Under the arm of a column-mounted lift hangs a member that carries the support rollers. Take the column's axis and top as datum. The member's centre line is vertical, 150 mm out. It meets the arm's underside, 60 mm wide with corners of 9 mm radius, at +44 mm, and ends on a flat plate at −250 mm. A second plate, 8 mm thick, surrounds it from −192 to −184 mm. A brace, 40 mm wide, runs into its outer face at about −222 mm.

The rollers, 52 mm across, stand at 92 mm out and 53 mm to either side, and need 5 mm of air. When the load hangs to one side they push the member sideways with up to 15 kN at −225 mm; as they bear on the round column, this push acts through its axis. Their outward push, up to 43 kN, goes into the brace, which in turn pulls the member down with about 10 kN. We build 300 machines a year.

The sideways push decides the section. It acts 269 mm below the arm, so it bends the root with 4.0 kN m. Square tube, 60 × 60 × 4 mm in S355, has about 15,000 mm³ and sees 270 MPa. A 40 mm tube with the same wall would see about 690 MPa, far over its yield of 355. An 80 mm tube would run into the rollers; this one clears them by 13 mm.

The 60 mm width also matches the arm's underside, so the side walls stand directly under the arm's walls. The arm's round corners leave a groove there, 1.5 mm open at the side wall's inner face and 9 mm at its outer face; the weld must fill it to a throat of at least 4 mm. The downward pull adds only some 11 MPa. The twist counts for more: the sideways push acts through the column's axis, 150 mm from the member's centre line, and so twists the tube with 2.25 kN m. That is 90 MPa of shear in the 4 mm wall. The push itself adds some 22 MPa of shear beside the tube's corners, and with 281 MPa from bending and pull it comes to some 340 MPa. The tube holds, but only 4% below its yield.

It is sawn square at both ends to 294 mm and welded to the arm, the brace and both plates. There are no holes in it, so the closed space has to be vented through the plate at its foot.

CAD program (FreeCAD, mm):

```python
"""Post, drawn lying down: x runs up it from its foot, which stands 250 mm below the column's top."""

import FreeCAD as App
import Part
from FreeCAD import Vector

ARM_TUBE_W, ARM_TUBE_H = 60, 80
POST_TUBE_W, POST_TUBE_H, POST_TUBE_WALL, POST_TUBE_R = ARM_TUBE_W, 60, 4, 6
ARM_Z = 84
ARM_UNDER = ARM_Z - ARM_TUBE_H / 2
POST_FOOT = -250


def rounded_bar(w, h, r, start, end):
    bar = Part.makeBox(end - start, w, h, Vector(start, -w / 2, -h / 2))
    long_edges = [e for e in bar.Edges if abs(e.tangentAt(e.FirstParameter).x) > 0.9]
    return bar.makeFillet(r, long_edges)


start = 0
end = ARM_UNDER - POST_FOOT

outside = rounded_bar(POST_TUBE_W, POST_TUBE_H, POST_TUBE_R, start, end)
inside = rounded_bar(
    POST_TUBE_W - 2 * POST_TUBE_WALL,
    POST_TUBE_H - 2 * POST_TUBE_WALL,
    POST_TUBE_R - POST_TUBE_WALL,
    start,
    end,
)

result = outside.cut(inside)
Part.show(result)
```
